- Wing rib that passes load between a drone's wing tubes and two of the four bolts that hold the fuselage.
- Datum: the wing's trailing edge. The chord line rises 1° forward; the bolts are vertical.
- Wing: NACA 4414, chord 345; skins 0.8 thick, on 0.15 of glue.
- Tubes: 30 mm, 242 along and 13 above the chord line; 12 mm, 92 along and 10 above.
- Twenty spanwise sticks under the skins, 2.5 wide and 6 deep.
- In the nose, both skins lap on a strip 0.5 thick that reaches 10 back.
- M6 bolts at 70 and 322 forward, in steel sleeves 9 x 34 that take the preload. Sleeves stand on blocks 13 below the datum; 12 mm washers lie on top.
- Upper contour at the bolts: 20.5 and 26 above the datum.
- Leads pass about 280 and 180 along the chord.
- Up to 150 N a bolt, up or down. Petrol vapour below must stay out of the wing.
- 200 a year.

A flat rib could hold the tubes, but not bolts that stand 1° off its own axes and reach through both skins. Printed in PA12, web and bolt posts are one piece.

The web is 8 thick, with bores of 30.2 and 12.2 for the tubes, slots for the leads and a notch for each stick.

The posts are 17 across. They run down to the blocks' level, so the wing rests on four flat faces instead of on its curved skin. Bores of 9.2 take the steel sleeves; preload passes through steel, and the nylon can't creep under it. That leaves 3.9 of wall round each sleeve, ample for 150 N.

At the front bolt the washer lies 5 below the wing's surface. There the post rises past the skin, with a 13.6 counterbore that gives the washer 0.8 a side.

Where each post meets the lower skin, a 22 mm collar gives a ring to bond, which seals out the vapour.

CAD program (CadQuery, mm):

```python
"""Hard rib. Takes the lift from the spars to two of the four wing bolts.

The origin is the wing's trailing edge and x runs forward along the chord, so the bolts lean 1 degree here.
WING_Z, BOOM_Z, POD_TOP and the heights of the bolts' bosses and seats count from a level 184 below that edge.
"""

import math
import cadquery as cq

BOND = 0.15  # epoxy line between a skin and what it lies on
SKIN = 0.8
CORE = SKIN + BOND
WING_Z = 184
INCIDENCE = 1
ROOT_CHORD = 345
WING_FOIL = (0.14, 0.04)  # thickness and camber of NACA 4414
EDGE_HALF = 1.3  # blunt trailing edge of two drawn skins
SPAR_X = 242
SPAR_Z = 13
SPAR_D = 30
REAR_SPAR_X = 92
REAR_SPAR_Z = 10
SMALL_TUBE_D = 12
STRINGER = (2.5, 6)
STRINGER_PLAY = 0.6
CENTRE_STRINGERS = ((53, 83, 109, 136, 163, 190, 216, 242, 266, 294), (53, *range(83, 308, 28)))  # x under the upper skin and on the lower
NOSE_STRIP_T, NOSE_STRIP_DEPTH = 0.5, 10  # both skins lap on it, 12 wide or more
POWER_LANE = 280
POWER_LANE_Z = 10
POWER_SLOT = (32, 18)
SIGNAL_LANE, SIGNAL_LANE_Z = 180, 13
WING_BOLTS, WING_BOLT_SEAT = ((70, 205), (322, 215)), 205  # station and top of the boss; height of the washer's seat
BOLT_SLEEVE_D = 9
M6_WASHER = (12, 6.4, 1.6)
BOLT_FLOAT = 0.8  # a bolt may stand so far off its sleeve's axis
HARD_RIB_T = 8
BOSS_D = 17
WING_SEAT_Z = 171
BOSS_COLLAR = (22, 2)  # bonded to the lower skin round each boss, it keeps petrol vapour out of the wing
BOOM_Z = 163
POD_TOP = 283


def rod(x, z0, z1, d):
    """An upright cylinder between two heights above the level, leaned into the wing's frame."""
    return (
        cq.Workplane("XY", origin=(x, 0, z0))
        .circle(d / 2)
        .extrude(z1 - z0)
        .translate((0, 0, -WING_Z))
        .rotate((0, 0, 0), (0, 1, 0), INCIDENCE)
    )


def foil_point(v, inset=0):
    """A point of a NACA four-digit section: v runs from -1 (trailing edge, below) through 0 (nose) to 1."""
    chord, (thick, camber) = ROOT_CHORD, WING_FOIL

    def point(v):
        s = v * v
        half = 5 * thick * chord * (0.2969 * abs(v) - 0.126 * s - 0.3516 * s**2 + 0.2843 * s**3 - 0.1036 * s**4) + EDGE_HALF * s
        mean = camber * chord * ((0.8 * s - s * s) / 0.16 if s < 0.4 else (0.2 + 0.8 * s - s * s) / 0.36)
        return cq.Vector(chord * (1 - s), mean + math.copysign(half, v), 0)

    way = (point(v + 1e-4) - point(v - 1e-4)).normalized()
    return point(v) + cq.Vector(-way.y, way.x, 0) * inset


def foil_steps(back):
    end = math.sqrt(1 - back / ROOT_CHORD)
    return [end * k / 16 for k in range(-16, 17)]


def foil(inset, back, y=0):
    """What lies inset inside the section, ending back ahead of the trailing edge."""
    points = [foil_point(v, inset) for v in foil_steps(back)]
    return (
        cq.Workplane("XZ", origin=(0, y, 0))
        .spline(points, parameters=list(range(len(points))))
        .close()
    )


def on_line(x, side):
    """Where a stringer's line crosses the section, as v."""
    return side * math.sqrt(1 - x / ROOT_CHORD)


def half_rib():
    """What lies inside the skins, notched for the stringers and rebated for the nose strip."""
    nose = cq.Workplane("XY").box(100, 100, 100, centered=(False, True, True))
    half = (
        foil(CORE, 20)
        .extrude(HARD_RIB_T / 2)
        .cut(nose.translate((ROOT_CHORD - NOSE_STRIP_DEPTH - 0.5, 0, 0)))
        .union(foil(CORE + NOSE_STRIP_T + BOND, 30).extrude(HARD_RIB_T / 2))
    )
    for side, row in zip((1, -1), CENTRE_STRINGERS):
        for x in row:
            v = on_line(x, side)
            point = foil_point(v, CORE)
            out = foil_point(v) - point
            plane = cq.Plane(origin=(point.x, HARD_RIB_T, point.y), xDir=(out.x, 0, out.y), normal=(0, -1, 0))
            half = half.cut(
                cq.Workplane(plane)
                .rect(2 * STRINGER[1] + 2 * BOND, STRINGER[0] + STRINGER_PLAY)
                .extrude(2 * HARD_RIB_T)
            )
    openings = (
        cq.Workplane("XZ", origin=(0, HARD_RIB_T, 0))
        .moveTo(SPAR_X, SPAR_Z)
        .circle(SPAR_D / 2 + 0.1)
        .moveTo(REAR_SPAR_X, REAR_SPAR_Z)
        .circle(SMALL_TUBE_D / 2 + 0.1)
        .moveTo(POWER_LANE, POWER_LANE_Z)
        .slot2D(*POWER_SLOT)
        .moveTo(SIGNAL_LANE + 8, SIGNAL_LANE_Z)
        .slot2D(54, 18)
        .moveTo(136, 12)
        .slot2D(26, 14)
        .extrude(2 * HARD_RIB_T)
    )
    return half.cut(openings)


collar_d, collar_t = BOSS_COLLAR
lean = math.radians(INCIDENCE)
inside = cq.Workplane(obj=cq.Solid.makeLoft([foil(CORE, 20, y).val() for y in (-collar_d, collar_d)], True))

rib = half_rib().mirror("XZ", union=True)
for x, top in WING_BOLTS:
    rib = rib.union(rod(x, WING_SEAT_Z, top, BOSS_D))
    floor = max(foil_point(on_line(x + end * collar_d / 2, -1)).y + CORE for end in (-1, 1))
    collar_top = WING_Z + x * math.sin(lean) + (floor + collar_t) * math.cos(lean)
    rib = rib.union(inside.intersect(rod(x, WING_SEAT_Z, collar_top, collar_d)))
    # a sleeve below the seat, and a washer and a bolt's head above it
    rib = rib.cut(rod(x, BOOM_Z, WING_BOLT_SEAT, BOLT_SLEEVE_D + 0.2))
    rib = rib.cut(rod(x, WING_BOLT_SEAT, POD_TOP, M6_WASHER[0] + 2 * BOLT_FLOAT))

result = rib
```
